Closes the rear of a robot's computer box and presents the computer's sockets. In mm from the middle of the box's underside; x toward the robot's left.

- Box: 184 wide, 70 high, in two halves that this piece ties together.
- I/O shield: snaps into an aperture of 158.75 x 44.45, centred at x 6.2, height 30. The wall there must be 0.94 to 1.32 thick, flat and free for 2.54 all round, and bare inside for contact.
- M3 nuts in the lid's tabs: x ±74, height 60. In the floor: x ±60, 12 ahead of the wall's outer face.
- Air outlet for a 50 mm fan: at least 900 mm².
- Someone may lean on the lid's rear end with 100 N.
- White outside, no sharp edges; 100 a year.

The I/O shield settles the sheet: 1.21 mm 5052 aluminium, which stays within 1.32 even with a powder coat outside. The inside is masked round the aperture.

Most of the wall is opening, so a flat plate would be weak under a lean. I fold all four edges forward by 19 mm into a shallow pan that wraps both halves of the box. It lies against the floor and has 0.6 mm of play at the sides and top. Two screws enter the lid's tabs and two the floor.

The air leaves through what wall remains: fifteen upright slots above the aperture and five level ones beside it, each 10 x 6 mm. Together they give about 1,045 mm². The nearest slot ends 3.4 mm from the aperture, outside the shield's free border. The edges are brushed by hand before folding, so that they aren't sharp and hold the white powder. Brushing alone would leave the eight free corners of the folded edges pointed, and up to 1.8 mm off the box's rounded edges, where a hand takes hold of it. So they are rounded to 2 mm in the flat sheet.

The part in CadQuery (millimetres):

```python
"""Rear cap, drawn in its place on the robot: the origin is on the floor under the axle, the nose points to -y, and the box's underside lies at z = 158."""

import cadquery as cq

LIGHT = 1.21
CORNER_R = 2
M3_CLEAR = 3.4
PCB = 1.6
SIDES = (1, -1)
LEAD_IN = 0.5
BOX_X = 92
BOX_REAR = 165
BOX_Z = 158
BOX_TOP = 228
CAP_FROM, CAP_PLAY = 146, 0.6
CAP_SCREWS = [(s * 60, 153) for s in SIDES]
LID_SCREW_X = 74
LID_SCREW_Z = 218
VENT, VENT_PITCH, VENTS, VENT_Z = (10, 6), 8, 15, 219
SIDE_VENTS, SIDE_VENT_X = 5, -81.5  # beside the sockets
ITX = 170
ITX_X = -2
ITX_STANDOFF = 10
ITX_HOLES = [(6.35, 10.16), (163.83, 33.02), (6.35, 165.1), (163.83, 165.1)]  # Mini-ITX holes C, F, H and J, from the computer board's rear corner on the -x side
IO_WINDOW = (158.75, 44.45)  # ATX rear aperture, in a wall of 0.94 to 1.32 that is flat and free for 2.54 all round
IO_FROM = 7.52
IO_DROP = 3.81
IO_AT = (ITX_HOLES[0][0] - ITX / 2 + IO_FROM + IO_WINDOW[0] / 2, PCB - IO_DROP + IO_WINDOW[1] / 2)  # its middle, in x and z from the board's origin
ITX_Z = BOX_Z + ITX_STANDOFF
LID_SCREWS = [(s * LID_SCREW_X, LID_SCREW_Z) for s in SIDES]


def block(x, y, z, from_z, bends, r):
    """A block from the cap's front edge to the rear, with its rear edges along one axis rounded."""
    return (
        cq.Workplane("XY", origin=(0, CAP_FROM, from_z))
        .box(x, y, z, centered=(True, False, False))
        .edges(f"{bends} and >Y")
        .fillet(r)
    )


side, top, bottom = BOX_X + CAP_PLAY + LIGHT, BOX_TOP + CAP_PLAY + LIGHT, BOX_Z - LIGHT
depth = BOX_REAR - CAP_FROM
width, height = 2 * side - 4 * LIGHT, top - bottom - 4 * LIGHT

# the free corners of the folded edges are rounded
cap = (
    block(width, depth, top - bottom, bottom, "|X", 2 * LIGHT)
    .cut(block(width, depth - LIGHT, top - bottom - 2 * LIGHT, bottom + LIGHT, "|X", LIGHT))
    .faces("<Y")
    .edges("|Z")
    .fillet(CORNER_R)
)
sides = (
    block(2 * side, depth, height, bottom + 2 * LIGHT, "|Z", 2 * LIGHT)
    .cut(block(2 * side - 2 * LIGHT, depth - LIGHT, height, bottom + 2 * LIGHT, "|Z", LIGHT))
    .faces("<Y")
    .edges("|X")
    .fillet(CORNER_R)
)
cap = cap.union(sides)

cap_screws = cq.Workplane("XY", origin=(0, 0, bottom)).pushPoints(CAP_SCREWS).circle(M3_CLEAR / 2).extrude(LIGHT)

rear = (0, BOX_REAR, 0)
window = (  # the shield's flange lies on bare metal round it
    cq.Workplane("XZ", origin=rear)
    .center(ITX_X + IO_AT[0], ITX_Z + IO_AT[1])
    .rect(*IO_WINDOW)
    .extrude(LIGHT)
    .edges("|Y")
    .fillet(LEAD_IN)
)
lid_screws = cq.Workplane("XZ", origin=rear).pushPoints(LID_SCREWS).circle(M3_CLEAR / 2).extrude(LIGHT)
vents = (
    cq.Workplane("XZ", origin=rear)
    .center(0, VENT_Z)
    .rarray(VENT_PITCH, 1, VENTS, 1)
    .slot2D(*VENT, 90)
    .extrude(LIGHT)
)
side_vents = (
    cq.Workplane("XZ", origin=rear)
    .center(SIDE_VENT_X, ITX_Z + IO_AT[1])
    .rarray(1, VENT_PITCH, 1, SIDE_VENTS)
    .slot2D(*VENT)
    .extrude(LIGHT)
)

result = cap.cut(cap_screws).cut(window).cut(lid_screws).cut(vents).cut(side_vents)
```
